- A cover that hides the drive screws in the side of a robot's elbow and comes off for service.
- Closes a round well, 33 mm across and 5 mm deep at its middle. The domed surface round it is about 0.8 mm lower at the well's rim.
- On the well's floor stand four screw heads, 2 mm high and 3.8 mm across, on a 15 mm circle.
- The floor's centre has an M3 thread, 6 mm deep.
- Floor and wall turn together.
- Load: knocks and curious fingers only. Painted to match the arm.
- 20 a year.

It is a small painted cap, sintered in PA12 like any short run of covers. The disc is 32.4 mm across, which leaves 0.3 mm all round for paint and for lifting it out. Its top falls by 0.8 mm from middle to edge and so carries on the dome.

Only a 10 mm boss in the middle stands on the floor. Round it the underside is hollowed to 2.6 mm, which clears the 2 mm screw heads, and the outer rim stays 0.5 mm off the floor so that the cap can't rock. Over the hollow 1.7 to 2.3 mm of nylon remains, enough for knocks. One M3 button-head screw sits in a 6.4 mm counterbore and reaches 3.4 mm into the thread.

CAD program (build123d, mm):

```python
"""Elbow plug."""

from build123d import *

CHEEK_X = 29
CHEEK_CROWN = 43
HUB_HEAD = 7
HUB_LIP = 2
CLEAR = {2: 2.4, 2.5: 2.9, 3: 3.4, 4: 4.5, 5: 5.5, 6: 6.6}  # ISO 273 clearance holes
Z = Vector(0, 0, 1)
CUT = Mode.SUBTRACT


def at(origin, z=Z, x=None):
    """The place whose z axis, and x axis if given, point so."""
    return Plane(origin=tuple(origin), z_dir=z, x_dir=x).location


def bosses(d, length, places, mode=Mode.ADD):
    """Cylinders that reach from each place along its -z."""
    with Locations(*places):
        Cylinder(d / 2, length, align=(Align.CENTER, Align.CENTER, Align.MAX), mode=mode)


def holes(d, depth, places):
    bosses(d, depth, places, CUT)


def turned(profile, mode=Mode.ADD, axis=Axis.Z):
    """Revolves a profile of (radius, z), or of (x, radius) about the x axis."""
    with BuildSketch(Plane.XZ) as section:
        Polygon(*profile, align=None)
    revolve(section.sketch, axis, mode=mode)


PLUG_D = 33
PLUG_SEAT = 2.6
HUB_X = CHEEK_X + HUB_LIP + HUB_HEAD

r, height = PLUG_D / 2 - 0.3, CHEEK_CROWN - HUB_X
with BuildPart() as part:
    turned([(0, 0), (5, 0), (5, PLUG_SEAT), (r - 1.2, PLUG_SEAT), (r - 1.2, 0.5), (r, 0.5), (r, height - 0.8), (r / 2, height - 0.2), (0, height)])
    holes(CLEAR[3], height, [at((0, 0, height))])
    holes(6.4, height - PLUG_SEAT, [at((0, 0, height))])

result = part.part
```
